Two air tubes and three sensor leads cross the printer side of an applicator's back plate in an open channel. Design the lid that keeps them in when the unit is swung against the printer.

From the plate's lower right corner, X up and Y across:
- The channel runs across at X 256 to 275.
- Two ribs, 5 mm wide at Y 23 and 57.5, offer flat tops from X 244 to 254. Each has an M2.5 thread at X 249.5.
- A third rib has its flat top at X 309 to 319, Y 37 to 43.5, without a thread.
- All three tops are 4 mm above the plate. Nothing but screw heads may rise more than 5 mm above it.
- Rims bound the space at Y 5.5 and Y 80. Along X there is room from 235 to 340.

It bears only a hand's pressure and comes off for service. Yearly need: 150.

Only 1 mm is left between the rib tops and the height limit, so the lid is a flat 1 mm sheet. Stainless 304 needs no paint, which would add to that thickness and chip each time the lid comes off. A laser cuts outline and holes in one go, with no tool to pay for.

The sheet is 75 x 73.9 mm. It runs from X 244 to 319, so it lies on all three ribs, and it leaves 0.3 mm to each rim. Its corners are rounded to 1 mm.

Two 2.9 mm holes take M2.5 screws at the lower edge. The upper edge simply rests on the third rib, so two screws hold the whole lid.

CAD program (FreeCAD, mm):

```python
"""Cable cover."""

import FreeCAD as App
import Part
from FreeCAD import Vector

CLEAR = {2: 2.4, 2.5: 2.9, 3: 3.4, 4: 4.5, 5: 5.5, 6: 6.6}
CABLE_COVER_X, CABLE_COVER_Y, CABLE_COVER_T, CABLE_COVER_R = (244, 319), (5.8, 79.7), 1, 1
RIB_YS = (23, 57.5)
RIB_SCREW_X = 249.5


cover = Part.makeBox(
    CABLE_COVER_X[1] - CABLE_COVER_X[0],
    CABLE_COVER_Y[1] - CABLE_COVER_Y[0],
    CABLE_COVER_T,
    Vector(CABLE_COVER_X[0], CABLE_COVER_Y[0], 0),
)
corners = [e for e in cover.Edges if e.BoundBox.ZLength > CABLE_COVER_T / 2]
cover = cover.makeFillet(CABLE_COVER_R, corners)

for y in RIB_YS:
    cover = cover.cut(Part.makeCylinder(CLEAR[2.5] / 2, CABLE_COVER_T, Vector(RIB_SCREW_X, y, 0)))

result = cover
Part.show(result)
```
